We need a cover for the top of a manipulator's elbow bearing, to keep dust out of the grease. Heights are from the top face of the bearing housing. The housing is 120 mm in diameter with a 95 mm bore, and has three M5 tapped holes, evenly spaced on a 108 mm circle. Out of it stands a spindle that ends at 16 mm. The spindle is hollow: a 40 mm bore runs right through it and is open to the air at the bottom. On the spindle turn a tab washer, 86 mm in diameter over its bent tabs, and a locknut 80 mm in diameter that ends at 12.5 mm. Nothing may rub on them. Two steel plates flank the housing, 120 mm apart, and the cover has to drop in between them. It carries no load beyond a knock. One per machine, 60 a year.

At 60 a year a pressed cap would never pay for its tool, so I turn the hood from S235 bar, in one piece with its flange.

The widest thing inside is the tab washer at 86 mm. I bore the hood to 89 mm, which leaves 1.5 mm all round. The ceiling is at 20.5 mm, 4.5 mm over the spindle's end. Wall and top are 2.5 mm thick, enough against a knock.

A 2 mm spigot, 94.8 mm in diameter, centres the hood in the housing's bore. The flange is 5 mm thick and 118 mm in diameter, so it clears the plates by 1 mm a side. Three 5.5 mm holes match the housing. The dome is 94 mm outside, and an 8.5 mm screw head on the 108 mm circle stands nearly 3 mm clear of it.

The hood alone does not keep the dust out: it can still rise through the spindle's 40 mm bore and come over the spindle's end to the grease. So I ask the spindle's designer for a ribbed plastic plug for a 40 mm hole, pushed into the bore's lower end, where it turns with the spindle and touches nothing under the hood. Its ribs grip the plain bore, so neither spindle nor hood changes shape for it.

CAD program (CadQuery, mm):

```python
"""Elbow hood."""

import math
import cadquery as cq

CLEAR = {4: 4.5, 5: 5.5, 6: 6.6, 8: 9, 10: 11, 12: 13.5, 16: 17.5, 20: 22}
ELBOW_DISC_R = 110
ELBOW = dict(seat=60, cup=95, wide=23, cup_wide=17.5, land=70, seal=10, pitch=2, nut=(80, 11), washer=1.5, tabs=86, tongue=8, bore=40, od=120, low=17, high=166, foot=3, cap_pcd=108, disc=ELBOW_DISC_R)
HOOD_FLANGE = 5
HOOD_H = 23
HOOD_WALL = 2.5
HOOD_ROOM = 1.5
HOOD_INSET = 1


def chamfered(profile):
    """A closed profile of (radius, height) points; a third number chamfers that corner."""
    points = []
    for before, here, after in zip(profile[-1:] + profile[:-1], profile, profile[1:] + profile[:1]):
        if len(here) == 2:
            points.append(here)
            continue
        for other in (before, after):
            share = here[2] / math.dist(here[:2], other[:2])
            points.append((here[0] + (other[0] - here[0]) * share, here[1] + (other[1] - here[1]) * share))
    return points


def turned(profile):
    return cq.Workplane("XZ").polyline(chamfered(profile)).close().revolve(360, (0, 0), (0, 1))


def hood_profile(j):
    room, r = j["tabs"] / 2 + HOOD_ROOM, j["od"] / 2 - HOOD_INSET
    return [(0, HOOD_H - HOOD_WALL), (room, HOOD_H - HOOD_WALL), (room, -2), (j["cup"] / 2 - 0.1, -2, 0.5), (j["cup"] / 2 - 0.1, 0), (r, 0, 0.5), (r, HOOD_FLANGE, 0.5), (room + HOOD_WALL, HOOD_FLANGE), (room + HOOD_WALL, HOOD_H, 2), (0, HOOD_H)]


j = ELBOW

hood_screws = (
    cq.Workplane("XY")
    .polarArray(j["cap_pcd"] / 2, 60, 360, 3)
    .circle(CLEAR[5] / 2)
    .extrude(HOOD_H, both=True)
)

cap = turned(hood_profile(j)).cut(hood_screws)

result = cap
```
